Sixteen a year of one half of a split wheel rim, please; two equal halves stand back to back. The tyre is a tubed 3.50-6, with a bead seat 152 in diameter and 64 between the flanges of the finished rim.

The pair sits on a hub with a 64 register, held by four M8 bolts on a 90 circle. Midway between them the hub's flange has four free holes of 14. The tube's valve needs an 8.5 hole and comes out toward the axle. The halves must stay together against the tyre's air when the wheel is off its hub. The wheel carries up to 2.8 kN at walking pace, over stones and through wet soil.

A split rim lets a small stiff tyre go on without levers, and making both halves alike means one tool. At sixteen a year that tool is a mandrel: the half is spun from 3 mm S355 and then drilled in a jig. Spinning asks for a round shape, an even wall and soft bends, here 5 mm inside.

The disc has a 64.6 bore for the hub. It turns into a seat of 152 diameter, 32 wide, and then into a flange with a flared lip that keeps the edge off the tyre.

Four 9 mm holes take the hub's bolts. Four of 6.6 on the same circle, midway between, take M6 bolts that keep the halves together off the hub; their nuts drop into the hub's 14 mm holes. Each half has a valve hole, and the unused one is plugged.

The part in FreeCAD (millimetres):

```python
"""Depth rim."""

import math
import FreeCAD as App
import Part
from FreeCAD import Vector


def sin(a):
    return math.sin(math.radians(a))


def cos(a):
    return math.cos(math.radians(a))


def tan(a):
    return math.tan(math.radians(a))


def slope(rise, run):
    return math.degrees(math.atan2(rise, run))


def polar(r, a):
    return Vector(r * cos(a), r * sin(a), 0)


def ring_of(count, r, first=0):
    return [polar(r, first + k * 360 / count) for k in range(count)]


def through(t, radius, *corners):
    """A folded section whose underside runs through these corners; the metal lies to its left."""
    corners = [Vector(x, y, 0) for x, y in corners]
    headings = [slope(b.y - a.y, b.x - a.x) for a, b in zip(corners, corners[1:])]
    sides, starts, ends = [], [], []
    for lift in (0, t):
        edges = []
        point = corners[0] + polar(lift, headings[0] + 90)
        starts.append(point)
        for corner, before, after in zip(corners[1:], headings, headings[1:]):
            turn = (after - before + 180) % 360 - 180
            side = 1 if turn > 0 else -1
            bend_r = radius + t * (turn > 0)
            setback = bend_r * tan(abs(turn) / 2)
            centre = corner - polar(setback, before) + polar(side * bend_r, before + 90)
            # points of the bend, seen from its centre
            r = bend_r - side * lift
            a, middle, b = [centre - polar(side * r, before + part * turn + 90) for part in (0, 0.5, 1)]
            edges.append(Part.LineSegment(point, a).toShape())
            edges.append(Part.Arc(a, middle, b).toShape())
            point = b
        end = corners[-1] + polar(lift, headings[-1] + 90)
        edges.append(Part.LineSegment(point, end).toShape())
        ends.append(end)
        sides.append(edges)
    under, over = sides
    first = Part.LineSegment(starts[1], starts[0]).toShape()
    last = Part.LineSegment(ends[0], ends[1]).toShape()
    return Part.Face(Part.Wire(under + [last] + over[::-1] + [first]))


CLEAR = {5: 5.5, 6: 6.6, 8: 9, 10: 11, 12: 13.5, 16: 17.5, 20: 22}
HUB_D = 64
SMALL_RIM_T = 3
HUB_BOLT_R = 45
HUB_BOLTS = ring_of(4, HUB_BOLT_R, 45)
DEPTH_SEAT_R = 76
DEPTH_HALF_W = 32
DEPTH_RIM_BOLTS = ring_of(4, HUB_BOLT_R)
SMALL_VALVE_D = 8.5
SMALL_VALVE_ANGLE = 45
SMALL_VALVE_Z = 15

X, Z = Vector(1, 0, 0), Vector(0, 0, 1)


def small_rim(r, w):
    return through(SMALL_RIM_T, 5, (HUB_D / 2 + 0.3, 0), (r, 0), (r, w), (r + 11, w), (r + 15, w + 6))


def drilled(d, spots):
    """Through holes along z in the rim's flat web."""
    return [Part.makeCylinder(d / 2, SMALL_RIM_T + 2, spot - Z) for spot in spots]


def small_valve(seat_r):
    """Radial hole, from 2 inside the rim to 1 outside it."""
    start = polar(seat_r - SMALL_RIM_T - 2, SMALL_VALVE_ANGLE) + Vector(0, 0, SMALL_VALVE_Z)
    return Part.makeCylinder(SMALL_VALVE_D / 2, SMALL_RIM_T + 3, start, polar(1, SMALL_VALVE_ANGLE))


# The section is drawn in XY and stood up in XZ
section = small_rim(DEPTH_SEAT_R, DEPTH_HALF_W)
section.rotate(Vector(0, 0, 0), X, 90)
rim = section.revolve(Vector(0, 0, 0), Z, 360)

holes = drilled(CLEAR[8], HUB_BOLTS) + drilled(CLEAR[6], DEPTH_RIM_BOLTS)
holes.append(small_valve(DEPTH_SEAT_R))

result = rim.cut(holes)
Part.show(result)
```
